In a robot's welding torch, this part passes current, shielding gas and wire from the torch cable to the shock sensor. Lengths in mm from the tool flange, positive toward the arc.

- Cable coupling, from behind: M20 × 1.5 union nut. Its floor seats on this part's end at −4 and its mouth, which reaches 6, seals on a 17 diameter. Wire comes on the axis, gas in a ring of radius 3.7 to 7.5. Between the two, a 4 × 1 O-ring in the floor seals on this part's end, at a radius of 2.5.
- An insulator keys this part in a pocket 32.25 wide and 42 long, ahead of the nut.
- Two insulating bushes, bore 14, reach from 18 to 36 and from 63 to 81, with a rigid sleeve between their collars. Cable pull must pass into them both ways.
- Sensor: 14 socket from 84 to 97, with an O-ring at 86.5 and a contact band from 89 to 95.
- A 4 mm liner is pushed in from the front and must stop centred on the wire.
- 350 A at 60 % duty. 2,000 a year.

The part is a live conductor with threads, seal faces and deep bores, so it is turned from brass C360, which conducts and cuts well.

The rear end has the M20 × 1.5 thread, a 17 mm neck for the seal, and a shoulder at 6.5 mm, so the nut stays 0.5 mm clear and the end face seats first. A 38 mm collar from 13 to 18 mm has two flats 32 mm apart for the insulator's pocket. The rear bush bears on it, and a circlip at 81 mm holds the front one.

The shank is 13.96 mm, for the 14 mm socket. An 8.5 mm bore from the front holds the liner with gas flowing round it. Its conical floor centres the liner on the 2 mm wire hole, which has a funnel at its mouth. Two 2.5 mm holes bring the gas in. Between them and the funnel the end face stays flat from 2.0 to 3.3 mm radius, for the O-ring in the coupling's floor.

At the circlip groove 84 mm² remain: 271 A continuous equivalent is 3.2 A/mm².

The model, in build123d:

```python
"""Torch body."""

import math
from typing import NamedTuple
from build123d import *

WAYS = {"+X": (1, 0, 0), "-X": (-1, 0, 0), "+Y": (0, 1, 0), "-Y": (0, -1, 0), "+Z": (0, 0, 1), "-Z": (0, 0, -1)}
PITCH = {3: 0.5, 4: 0.7, 5: 0.8, 6: 1, 8: 1.25, 10: 1.5, 12: 1.75, 16: 2}
LEAD = 0.5  # lead-in chamfer of seats and spigots
SLIP = 0.04  # a spigot is this much under its seat
SLOT_PLAY, SLOT_TRAVEL = 0.02, 2  # a dowel's slot is this much wider and longer than the dowel
HOME_PIN = 4


class Seat(NamedTuple):
    """A machined round recess, open toward way; at is the middle of its floor. A fitting one has a lead-in at the height mouth."""
    way: str
    at: tuple
    d: float
    high: float
    mouth: float = 0


class Spigot(NamedTuple):
    """A machined round pilot that stands toward way; at is the middle of the face round it, which is that wide."""
    way: str
    at: tuple
    d: float
    high: float
    wide: float


class Flat(NamedTuple):
    """A machined rectangular face, open toward way; at is its middle, about which it may be turned."""
    way: str
    at: tuple
    long: float
    wide: float
    high: float
    corner: float = 0
    turn: float = 0


class Slot(NamedTuple):
    """A milled slot for a dowel of that diameter, open toward way; at is the middle of its floor. Its flanks fit, and its length takes up what the dowel's place strays."""
    way: str
    at: tuple
    d: float
    high: float
    turn: float


class Holes(NamedTuple):
    """Like holes with their mouths at the given points; the way of slanted ones is a vector. kind: drill, tap or ream."""
    way: str
    at: list
    d: float
    deep: float
    kind: str = "drill"
    through: bool = False


def facing(way, at=(0, 0, 0)):
    """The plane through a point that looks along way."""
    return Plane(at, (0, 1, 0) if way[1] == "X" else (1, 0, 0), WAYS[way]) if way in WAYS else Plane(at, z_dir=way)


def spaced(count, first=0):
    return [first + 360 * k / count for k in range(count)]


S_MODULE = 2
R_MODULE = 1.25
T_MODULE = 0.8
THINNING = {S_MODULE: 0.12, R_MODULE: 0.075, T_MODULE: 0.05}  # of each tooth; the backlash takes up what hardening and the bearing seats put the teeth out by
WIRE_WAY = 2
NUT_GAP = 0.5
SPIGOT_NECK = 17
SOCKET_D = 14  # of the sensor's two sockets, for the torch body and the neck
BODY_FLATS = 32
BODY_BACK = -4
BODY_COLLAR = 18
BODY_END = 96
STEM_END = 78
BUSH_COLLAR = 3
STEM_COLLAR = 25
BODY_CLIP = STEM_END + BUSH_COLLAR
TORCH_BODY = [(20, BODY_BACK, 3), (SPIGOT_NECK, 3, 6 + NUT_GAP), (24, 6 + NUT_GAP, 13), (38, 13, BODY_COLLAR),
              (SOCKET_D - SLIP, BODY_COLLAR, BODY_CLIP), (13.4, BODY_CLIP, BODY_CLIP + 1.1), (SOCKET_D - SLIP, BODY_CLIP + 1.1, BODY_END)], None
TORCH_BODY_CUTS, STEM_FLATS = ([Flat(way, (side * BODY_FLATS / 2, 0, z - 2.5), 34, 8, 4) for way, side in (("+X", 1), ("-X", -1))] for z in (BODY_COLLAR, STEM_COLLAR))
BODY_BORE, WIRE_INLET, FUNNEL = Holes("+Z", [(0, 0, BODY_END)], 8.5, 82), Holes("-Z", [(0, 0, BODY_BACK)], WIRE_WAY, 17, through=True), 3.5  # the bore's cone centres the liner
GAS_INLETS = Holes("-Z", [(0, y, BODY_BACK) for y in (-4.6, 4.6)], 2.5, 22)


def outline(way, level, corners, inset=0):
    """A polygon (u, v, corner radius) across way, at that coordinate; u and v are the other two of x, y, z."""
    k = "XYZ".index(way[1])
    plane = facing(way, tuple(level * (i == k) for i in range(3)))
    points = [tuple(plane.to_local_coords(Vector(*c[:2][:k], level, *c[:2][k:])))[:2] for c in corners]
    with BuildSketch(plane) as sketch:
        Polygon(*points, align=None)
        for point, corner in zip(points, corners):
            if len(corner) > 2:
                fillet(sketch.vertices().sort_by_distance(point)[0], corner[2])
        if inset:
            offset(amount=-inset)
    return sketch.sketch


def turned(profile, way="+Z", at=(0, 0, 0)):
    """A closed profile (radius, length along way, corner radius) revolved about the line through at."""
    with BuildPart() as part:
        revolve(outline("-Y", 0, profile), Axis.Z)
    return part.part.moved(facing(way, at).location)


def stepped(steps, bore=False, lead=LEAD):
    """The profile of a shaft or bore from (diameter, from, to) rows, with its proud corners chamfered."""
    sign, points = (-1 if bore else 1), []
    for k, (d, start, end) in enumerate(steps):
        for level, other, inward in ((start, k - 1, 1), (end, k + 1, -1)):
            rise = sign * (d - steps[other][0]) / 2 if 0 <= other < len(steps) else d
            corner = [(d / 2 - sign * lead, level), (d / 2, level + inward * lead)] if d and rise > 1.5 * lead else [(d / 2, level)]
            points += corner[::inward]
    return points


def sleeve(outside, inside=None, lead=LEAD):
    """A turned body along z from rows of (diameter, from, to)."""
    return turned(stepped(outside, lead=lead) + stepped(inside or [(0, outside[0][1], outside[-1][2])], True, lead)[::-1])


def drilled(holes):
    """Diameter and full depth of the drill that makes or prepares these holes."""
    if holes.kind == "tap":
        return round(holes.d - PITCH[holes.d] + 0.01, 1), holes.deep + (1 if holes.through else 2.5 * PITCH[holes.d])
    if holes.kind == "ream":
        return holes.d - (0.25 if holes.d > HOME_PIN else 0.1), holes.deep + 1
    return holes.d, holes.deep + 0.5 * holes.through


def room_of(cut):
    """The solids that a seat, spigot, flat, slot or set of holes takes away."""
    if isinstance(cut, Slot):
        with BuildPart() as part:
            with BuildSketch(facing(cut.way, cut.at)):
                SlotCenterToCenter(SLOT_TRAVEL, cut.d + SLOT_PLAY, cut.turn)
            extrude(amount=cut.high)
        return [part.part]
    if isinstance(cut, Flat):
        with BuildPart() as part:
            with BuildSketch(facing(cut.way, cut.at)):
                RectangleRounded(cut.long, cut.wide, cut.corner, cut.turn) if cut.corner else Rectangle(cut.long, cut.wide)
            extrude(amount=cut.high)
        return [part.part]
    r = cut.d / 2
    if isinstance(cut, Spigot):
        return [turned([(r, 0), (cut.wide / 2, 0), (cut.wide / 2, cut.high), (r, cut.high)], cut.way, cut.at)]
    if isinstance(cut, Seat):
        mouth = [(r, cut.high - LEAD), (r + LEAD, cut.high)] if cut.mouth == cut.high else [(r, cut.high)]
        return [turned([(0, 0), (r, 0), *mouth, (0, cut.high)], cut.way, cut.at)]
    d, deep = drilled(cut)
    if cut.through:
        end = [(r, -deep), (0, -deep)]
    else:
        end = ([(r, -cut.deep), (d / 2, -cut.deep)] if d < cut.d else []) + [(d / 2, -deep), (0, -deep - 0.3 * d)]
    hole = turned([(0, 0), (r, 0), *end])
    return [hole.moved(facing(cut.way, at).location) for at in cut.at]


def machine(*cuts):
    """Cuts seats, flats and holes into the part that is being built."""
    add([room for cut in cuts for room in room_of(cut)], mode=Mode.SUBTRACT)


def flank(module, teeth, backlash, radius):
    """Half the angle of an involute tooth at a radius, in degrees (pressure angle 20)."""
    pitch, press = module * teeth / 2, math.radians(20)
    here = math.acos(min(pitch * math.cos(press) / radius, 1))
    return math.degrees((math.pi * module / 2 - backlash) / (2 * pitch) + math.tan(press) - press - math.tan(here) + here)


def gap_flanks(module, teeth, top, thinning):
    """Root, foot, middle and tip of the two flanks of the gap on +x."""
    root = module * (teeth / 2 - 1.25)
    foot = max(root + 0.3 * module, module * teeth / 2 * math.cos(math.radians(20)))
    return [[Vector(r, 0).rotate(Axis.Z, side * (180 / teeth - flank(module, teeth, thinning, r))) for r in (root, foot, (foot + top) / 2, top)] for side in (-1, 1)]


def gap_edges(first, second):
    return [Edge.make_three_point_arc(*first[:0:-1]), Edge.make_line(first[1], first[0]), Edge.make_line(first[0], second[0]), Edge.make_line(*second[:2]), Edge.make_three_point_arc(*second[1:])]


def gear_outline(module, teeth):
    """Spur teeth about z, one of them on +x."""
    top, edges = module * (teeth / 2 + 1), []
    first, second = gap_flanks(module, teeth, top, THINNING[module])
    tip = Edge.make_three_point_arc(second[-1], Vector(top, 0).rotate(Axis.Z, 180 / teeth), first[-1].rotate(Axis.Z, 360 / teeth))
    for angle in spaced(teeth, 180 / teeth):
        edges += [edge.rotate(Axis.Z, angle) for edge in (*gap_edges(first, second), tip)]
    return Wire(edges)


def lathe_piece(blank, cuts=(), teeth=None, cone=None):
    """A turned piece with its teeth, flats and holes. cone: radius and length at the tip and at the foot of a tapered end."""
    outside, *rest = blank
    if teeth:
        module, count, start, end = teeth
        outside = [(module * (count - 3) if (a, b) == (start, end) else d, a, b) for d, a, b in outside]
    with BuildPart() as part:
        add(sleeve(outside, *rest))
        if cuts:
            machine(*cuts)
        if cone:
            add(turned([*cone, (cone[1][0], cone[0][1])]), mode=Mode.SUBTRACT)
        if teeth:
            extrude(Face(gear_outline(module, count), [Wire.make_circle(module * (count - 5) / 2)]).moved(Pos(0, 0, start)), end - start, dir=(0, 0, 1))
    return part.part


with BuildPart() as part:
    add(lathe_piece(TORCH_BODY, [*TORCH_BODY_CUTS, BODY_BORE, WIRE_INLET, GAS_INLETS]))
    add(turned([(0, 0), (FUNNEL * math.tan(math.radians(30)), 0), (0, FUNNEL)], at=WIRE_INLET.at[0]), mode=Mode.SUBTRACT)

result = part.part
```
